Two angular contact bearings carry the vertical spindle of a measuring turntable. This ring holds their inner rings apart.

- Shaft: 25 mm, +0.01.
- Bearings: 7205, 15 mm wide, matched back to back with their preload ground in; inner rings 33.6 mm outside.
- A separate ring with a 46 mm bore keeps the outer rings apart. It will be made to the length chosen here.
- The gauge touches the sample 352 mm above the upper bearing's centre. There, a difference between the bearings' run-outs may be magnified no more than eight times.
- An M20 × 1 locknut clamps the inner rings and this ring together.
- Speed: up to 60 r/min, in a closed, dry space; the bearings are sealed.
- Needed: 100 a year.

The length follows from the magnification. Eight times at 352 mm needs bearing centres at least 44 mm apart. A 35 mm ring plus one bearing width gives 50 mm, and 352/50 = 7.

The ring is turned in C45 steel. Its end faces are then ground together with those of the outer ring. If the two lengths differed, the locknut would add to or take away from the preload that the bearing maker ground in.

The bore is 25.1 mm, so it slides over the shaft and leaves centring to the bearings. The outside is 32 mm: it bears on the inner ring's face, stays inside its 33.6 mm edge, and clears the outer ring's 46 mm bore by 7 mm all round. Chamfers of 0.3 mm keep burrs off the clamped faces. Blackening is enough protection in a closed, dry space.

CAD program (OpenSCAD, mm):

```openscad
// Inner spacer. Ground to one length with the outer spacer, so that the locknut gives the back-to-back pair the preload that is ground into its rings.

$fn = 96;

JOURNAL_D = 25;
SPACER_L = 35;
SHOULDER_D = 32;

bore = JOURNAL_D + 0.1;
outside = SHOULDER_D;
length = SPACER_L;
chamfer = 0.3;

// Half section about Z, with all four corners chamfered.
module section() {
    translate([bore / 2, 0])
        polygon([
            [chamfer, 0],
            [(outside - bore) / 2 - chamfer, 0],
            [(outside - bore) / 2, chamfer],
            [(outside - bore) / 2, length - chamfer],
            [(outside - bore) / 2 - chamfer, length],
            [chamfer, length],
            [0, length - chamfer],
            [0, chamfer]
        ]);
}

rotate_extrude()
    section();
```
